This piece joins wing, rotor boom and removable outer panel on the right side of a drone. Origin: main spar's axis at the aircraft's middle; x right, y forward, z up.

- **Wing:** it fills the section from x = 375 to 415; 12% thick, 2% camber, chord 232 to 229, nose at y = 66.5 to 65, trailing edge 1.2 thick; set 2.5° nose up, with its mean line through the main spar's axis.
- **Spars along x, ending at 415:** 20 mm at y = 0, z = 0; 10 mm at y = -80, z = -3.6.
- **Boom sleeve:** 28 mm, along y at x = 395, z = 0, from y = 122 to -225; keep 30 mm free at each end for a clamp and a cross bolt, whose 7 mm head sits 26 mm from the end. Rotors push up with 60 N each, 365 ahead of and 385 behind the main spar.
- **Leads from inboard into the sleeve:** guards 24 × 11 with round ends at y = 30, z = 0.5 and y = -100, z = -5.3.
- **Servo lead:** 10 mm conduit at y = -55, z = -2.3, to a socket 22 × 8 from x = 410 to 422.
- **Panel:** its spars bring 59 N m at 4 g. An M3 lock screw comes from above at x = 425, y = -28.

Outdoors; 40 a year.

Bores cross here in two directions inside an aerofoil, which printing in PA12 makes in one piece.

I leave the rib solid. The 28.4 mm sleeve bore already takes the middle out of a 40 mm width, leaving 5.8 mm on each flank, and the panel's 59 N m enters at the spar's mouth, where nylon should back the tube all round.

The wing is thinner than the sleeve, so a round ridge of 31.6 mm follows the sleeve from y = 90 to -193, with 1.6 mm of wall. That leaves 32 mm of sleeve free at each end.

All bonded tubes get 0.4 mm on the diameter for epoxy. The guards' slots run from the inboard face into the sleeve bore. The conduit's hole goes straight through, and a pocket in the outer face holds the socket.

For the lock screw a tongue, 14 wide and 11 thick, reaches 18 mm into the panel. It carries an M3 insert and has a bevelled end to lead the panel on.

CAD program (CadQuery, mm):

```python
"""Right boom rib."""

import math
import cadquery as cq

SPAR_Y = -90
BOOM_X = 395
GLUE = 0.4  # bond line, on a diameter
INSERT_D, INSERT_LENGTH = 3, 4
ROOT_CHORD, TAPER = 255, 0.062
ROOT_NOSE, SWEEP = 80, 0.036
WING_THICK, WING_CAMBER, INCIDENCE = 0.12, 0.02, 2.5
TRAILING_EDGE = 1.2
BOOM_RIB_WIDTH, RIDGE_R = 40, 15.8
CENTRE_END, PANEL_ROOT = BOOM_X - BOOM_RIB_WIDTH / 2, BOOM_X + BOOM_RIB_WIDTH / 2  # the rib's inboard and outer faces
SPARS = [(0, 0, 20), (-80, -3.6, 10)]  # y, z, the centre tube
FRONT_LANE, SERVO_LANE, REAR_LANE = (30, 0.5), (-55, -2.3), (-100, -5.3)  # y and z of the cable ways along the span
LOCK_X, LOCK_Y, TONGUE = PANEL_ROOT + 10, -28, (18, 14, -7, 4)  # the tongue's length, width, bottom and top
WING_PLUG, WING_PLUG_X = (12, 22, 8), PANEL_ROOT + 7  # plug and socket are alike in size, and meet here
GUARD = (24, 11)
CONDUIT_D = 10
FRONT_FACE_Y = 0
REAR_FACE_Y = -283
SLEEVE_D = 28


def half_thickness(u, chord, thick):
    """NACA four-digit thickness at u behind the nose, with a blunt trailing edge."""
    f = u / chord
    return 5 * thick * chord * (0.2969 * math.sqrt(f) - 0.126 * f - 0.3516 * f ** 2 + 0.2843 * f ** 3 - 0.1036 * f ** 4) + f * TRAILING_EDGE / 2


def camber(u, chord, share=WING_CAMBER):
    f = u / chord
    return share * chord * (1 - ((f - 0.4) / (0.4 if f < 0.4 else 0.6)) ** 2)


def wing_nose(x):
    return ROOT_NOSE - SWEEP * x


def wing_chord(x):
    return ROOT_CHORD - TAPER * x


def wing_middle(x, y):
    """Height of the wing's mean line."""
    return camber(wing_nose(x) - y, wing_chord(x)) - camber(wing_nose(x), wing_chord(x)) + y * math.tan(math.radians(INCIDENCE))


def wing_section(x):
    nose, chord = wing_nose(x), wing_chord(x)
    top, bottom = [], []
    for k in range(1, 15):
        u = chord * (1 - math.cos(k * math.pi / 28))
        t = half_thickness(u, chord, WING_THICK)
        middle = wing_middle(x, nose - u)
        top.append((nose - u, middle + t))
        bottom.append((nose - u, middle - t))
    points = [*top[::-1], (nose, wing_middle(x, nose)), *bottom]
    return cq.Workplane("YZ", origin=(x, 0, 0)).spline(points, parameters=list(range(29))).close().val()


def wing_body(x0, x1):
    return cq.Workplane(obj=cq.Solid.makeLoft([wing_section(x0), wing_section(x1)], True))


def make_right_boom_rib():
    front, rear = FRONT_FACE_Y - SPAR_Y, REAR_FACE_Y - SPAR_Y
    length, width, bottom, top = TONGUE

    ridge = cq.Workplane("XZ", origin=(BOOM_X, front, 0)).circle(RIDGE_R).extrude(front - rear)

    # the tongue that the panel's lock screw holds, with a lead-in
    tongue = (
        cq.Workplane("XZ", origin=(PANEL_ROOT, LOCK_Y, 0))
        .polyline([(-1, top), (-1, bottom), (length - 1.5, bottom), (length, bottom + 1), (length, top - 1), (length - 1.5, top)])
        .close()
        .extrude(width / 2, both=True)
    )

    # A seat for the bonded sleeve, with a lead-in. It is deeper than the ridge is long, so it runs right through.
    r = (SLEEVE_D + GLUE) / 2
    depth = front - rear + 1
    sleeve_bore = (
        cq.Workplane("XY", origin=(BOOM_X, front, 0))
        .polyline([(0, 1), (r + 0.5, 1), (r + 0.5, 0), (r, -0.5), (r, -depth), (0, -depth)])
        .close()
        .revolve(360, (0, 0), (0, 1))
    )

    rib = wing_body(CENTRE_END, PANEL_ROOT).union(ridge).union(tongue).cut(sleeve_bore)

    inboard = cq.Workplane("YZ", origin=(CENTRE_END - 1, 0, 0))
    for y, z, d in [*SPARS, (*SERVO_LANE, CONDUIT_D)]:
        rib = rib.cut(inboard.center(y, z).circle((d + GLUE) / 2).extrude(BOOM_RIB_WIDTH + 2))

    for y, z in (FRONT_LANE, REAR_LANE):
        rib = rib.cut(inboard.center(y, z).slot2D(GUARD[0] + GLUE, GUARD[1] + GLUE).extrude(BOOM_X - CENTRE_END + 1))

    # Room for a flat plug and its socket, which meet at this place.
    plug_pocket = (
        cq.Workplane("XY")
        .box(2 * WING_PLUG[0] + GLUE, WING_PLUG[1] + GLUE, WING_PLUG[2] + GLUE)
        .translate((WING_PLUG_X, *SERVO_LANE))
    )
    insert_hole = (
        cq.Workplane("XY", origin=(LOCK_X, LOCK_Y, top))
        .circle((INSERT_D + 1) / 2)
        .extrude(-(INSERT_LENGTH + 2.5))
    )
    return rib.cut(plug_pocket).cut(insert_hole)


result = make_right_boom_rib()
```
